A hand lever works a motorised switch when the power is off. This is the socket that it goes into, on the end of the switch's spindle. Heights are from the socket's foot.

- The spindle's 11.9 mm square, its corners rounded by 1.5, enters 10 mm from below; the socket must stay on it.
- The lever has an 11.8 mm square, 12 long, below a collar. A sprung 3 mm ball in the square, 8 from the collar, must hold it home.
- A release pin on the axis stands up to height 21. The lever, fully home, must push it down by 7.
- A moulded position dial is pressed round the socket and must never slip on it. Its open well is 34 in diameter.
- Torque up to 80 N m, when somebody forces a locked switch.
- The lever should go in at any quarter turn. 300 a year.
- A wire seal must be able to bar the mouth to the lever.

The release pin sets the length. The lever's tip must stop at height 14, and its square is 12 long, so the socket ends at 26, where the collar lands.

One 12 mm square is broached right through and serves spindle and lever alike. The spindle fills only 10 mm of it, so the pressure is highest there. Between the rounded corners its flats are 8.9 mm wide: 3 × 80,000 / (10 × 8.9²) = 303 MPa. Alloy steel, quenched and tempered, yields at 650 MPa or more and bears that twice over. A body of 21 mm leaves 2.5 mm of wall outside the square's corners.

The socket is turned from bar, and the dial is pressed round it. From height 20 up, a milled lug stands out to 16 mm from the axis. It turns the dial positively and still fits its well. The lug has a 3 mm hole for the wire of a seal, and the mouth a shallow step toward it. The wire runs down through the hole, in through the cross hole under the lug and out of the mouth, which it bars.

Cross holes at height 18, on all four sides, catch the lever's ball at any quarter turn. An M5 set screw at height 5 holds the socket on the spindle.

The model, in build123d:

```python
"""Lever socket. Takes the 12 mm square of the hand lever; its cross holes catch the lever's ball, and its lug turns the dial."""

from build123d import *

UP = (0, 0, 1)
CUT = Mode.SUBTRACT
PRESS = 0.02  # by which the dial's bore is smaller in radius; the socket itself is drawn without it
SOCKET_SCREW_Z = 5
SOCKET, SOCKET_SQUARE, SOCKET_CORNER, SOCKET_LENGTH, SOCKET_NECK, SOCKET_LUG, SEAL_HOLE = 21, 12, 1.3, 26, 20, 12, 3
SOCKET_STEP = (8, 8, 3)  # in the mouth, toward the lug: reach, width, depth
DETENT_BALL = 3
DETENT_Z = 8


def span(size, middle=0):
    return middle - size / 2, middle + size / 2


def rounds(diameter, z, places=((0, 0),), mode=Mode.ADD, plane=Plane.XY):
    """Cylinders square to a plane, between two heights."""
    with Locations(*[plane.location * Pos(x, y, sum(z) / 2) for x, y in places]):
        Cylinder(diameter / 2, abs(z[1] - z[0]), mode=mode)


def holes(diameter, z, places=((0, 0),), plane=Plane.XY):
    rounds(diameter, z, places, CUT, plane)


def pad(size, z, places=((0, 0),), radius=0, taper=0, mode=Mode.ADD, plane=Plane.XY):
    """Rectangular pads or pockets, drawn at the first height and tapering toward the second."""
    with BuildSketch(plane.offset(z[0])) as outline:
        with Locations(*places):
            RectangleRounded(*size, radius) if radius else Rectangle(*size)
    extrude(outline.sketch, z[1] - z[0], taper=taper, mode=mode)


def socket_outline(play=0):
    """The lever socket with its lug."""
    with BuildSketch(mode=Mode.PRIVATE) as outline:
        Circle(SOCKET / 2 - PRESS * bool(play))
        SlotCenterPoint((-SOCKET_LUG / 2, 0), (-SOCKET_LUG, 0), 8 + 2 * play)
        fillet([v for v in outline.vertices() if -SOCKET / 2 < v.X < 0], 3.5 - play)
    return outline.sketch


with BuildPart() as socket:
    rounds(SOCKET, (0, SOCKET_NECK))
    extrude(Pos(0, 0, SOCKET_NECK) * socket_outline(), SOCKET_LENGTH - SOCKET_NECK, dir=UP)
    pad((SOCKET_SQUARE, SOCKET_SQUARE), (0, SOCKET_LENGTH), radius=SOCKET_CORNER, mode=CUT)
    pad(SOCKET_STEP[:2], (SOCKET_LENGTH, SOCKET_LENGTH - SOCKET_STEP[2]), [(-SOCKET_STEP[0] / 2, 0)], SOCKET_CORNER, mode=CUT)
    holes(SEAL_HOLE, (SOCKET_NECK, SOCKET_LENGTH), [(-SOCKET_LUG - 0.5, 0)])
    holes(5, (0, SOCKET), [(0, SOCKET_SCREW_Z)], Plane.YZ)
    for plane in (Plane.YZ, Plane.XZ):
        holes(DETENT_BALL, span(2 * SOCKET), [(0, SOCKET_LENGTH - DETENT_Z)], plane)

result = socket.part
```
